One side of an overbed table's base guides a 22 mm round leg vertically and stands under the top's free end, 600 mm in front of the leg's axis; it ends 538 mm above the floor, and whatever goes under the bed has 50 mm of height. Measured up from the floor, a cross member joins it at 96 mm, a 4.8 mm rivet in its back at 114 mm stops the leg going down, a 6 mm catch must come out through its back with its top edge at 446.5 mm to stop it going up, and an M8 clamp screw enters from the front at 493 mm, through a threaded boss that is welded on there. The leg's foot is 24.1 mm across and needs a smooth bore, the worst load is 111 N down with 59 N m forward, bends may not be tighter than two diameters, and 20,000 are made a year.

The moment runs from upright to foot, so I make both from one bent length and keep welds out of the corner. Mild steel tube of 26.9 × 1.2 mm has a 24.5 mm bore, which gives the leg's foot 0.4 mm of play. Ordinary welded tube has a seam bead inside that can take up this play and jam the foot, so the tube must be ordered with its inside bead removed. The heel bends at 62 mm, or 2.3 diameters.

The foot reaches 578 mm, almost under the free end. It rises at 2.7° to its middle and falls again, so it stands on heel and toe, and its top stays 39 mm above the floor.

The clamp's hole is 10 mm, 1 mm clear of the screw all round. The catch's hole is 9 mm, centred at 442 mm, so that its upper edge is the stop. About 420 mm³ of section modulus remains there. Even the full 59 N m gives only 140 MPa, against a yield of 235. The rivet's hole is 4.9 mm. All holes are in the straight upright, away from the bend, and the ends are deburred. Powder coat follows welding.

The part in CadQuery (millimetres):

```python
"""Side tube. Upright, heel and arched foot in one length."""

from math import cos, radians, sin
import cadquery as cq

TUBE_D = 26.9  # EN 10220 size
WALL = 1.2
DEBURR = 0.4  # on the ends of the bent tubes
UPRIGHT_TOP = 538
HEEL_R = 62
FOOT_REACH = 578
FOOT_SLOPE = 2.7  # each foot rises to its middle and falls again, so it stands on heel and toe
KNOB_Z = 493
STUD_HOLE_D = 10  # leaves the weld jig 1 each way
BORE_R = TUBE_D / 2 - WALL
HEEL_Z = TUBE_D / 2 + HEEL_R
CROWN_CHORD = 2 * HEEL_R * sin(radians(FOOT_SLOPE))
FOOT_RUN = (FOOT_REACH - HEEL_R - 1.5 * CROWN_CHORD) / 2 / cos(radians(FOOT_SLOPE))
ARM_Z = 722  # the arm is the leg's upper end, bent over to carry the top
LEG_L = 470  # below the arm's axis; the glide stays above the cross tube's weld
STROKE = 300  # leaves 120 of the leg in the upright
GLIDE_H = 4  # the glide is the leg's foot
STOP_Z, STOP_HOLE_D = 114, 4.9
BULB_D = 6
LOWEST = STOP_Z + BULB_D / 2 + GLIDE_H + LEG_L - ARM_Z
CATCH_Z = 22.5 - LEG_L  # from the arm's axis
CATCH_D = 6
CATCH_HOLE_D = 9
CATCH_HOLE_Z = ARM_Z + CATCH_Z + LOWEST + STROKE - (CATCH_HOLE_D - CATCH_D) / 2

run_x = FOOT_RUN * cos(radians(FOOT_SLOPE))
run_z = FOOT_RUN * sin(radians(FOOT_SLOPE))

path = (
    cq.Workplane("XZ")
    .moveTo(0, UPRIGHT_TOP)
    .lineTo(0, HEEL_Z)
    # heel
    .tangentArcPoint(
        (-HEEL_R * (1 + sin(radians(FOOT_SLOPE))), -HEEL_R * cos(radians(FOOT_SLOPE))),
        relative=True,
    )
    .line(-run_x, run_z)
    # crown
    .tangentArcPoint((-CROWN_CHORD, 0), relative=True)
    .line(-run_x, -run_z)
    .wire()
)

tube = (
    cq.Workplane("XY", origin=(0, 0, UPRIGHT_TOP))
    .circle(TUBE_D / 2)
    .circle(BORE_R)
    .sweep(path)
)

# The outer edges of the tube's two ends
tube = tube.faces("%PLANE").edges(cq.selectors.LengthNthSelector(-1)).chamfer(DEBURR)

stud_hole = cq.Workplane("YZ").center(0, KNOB_Z).circle(STUD_HOLE_D / 2).extrude(-TUBE_D)
catch_hole = cq.Workplane("YZ").center(0, CATCH_HOLE_Z).circle(CATCH_HOLE_D / 2).extrude(TUBE_D)
stop_hole = cq.Workplane("YZ").center(0, STOP_Z).circle(STOP_HOLE_D / 2).extrude(TUBE_D)

result = tube.cut(stud_hole).cut(catch_hole).cut(stop_hole)
```
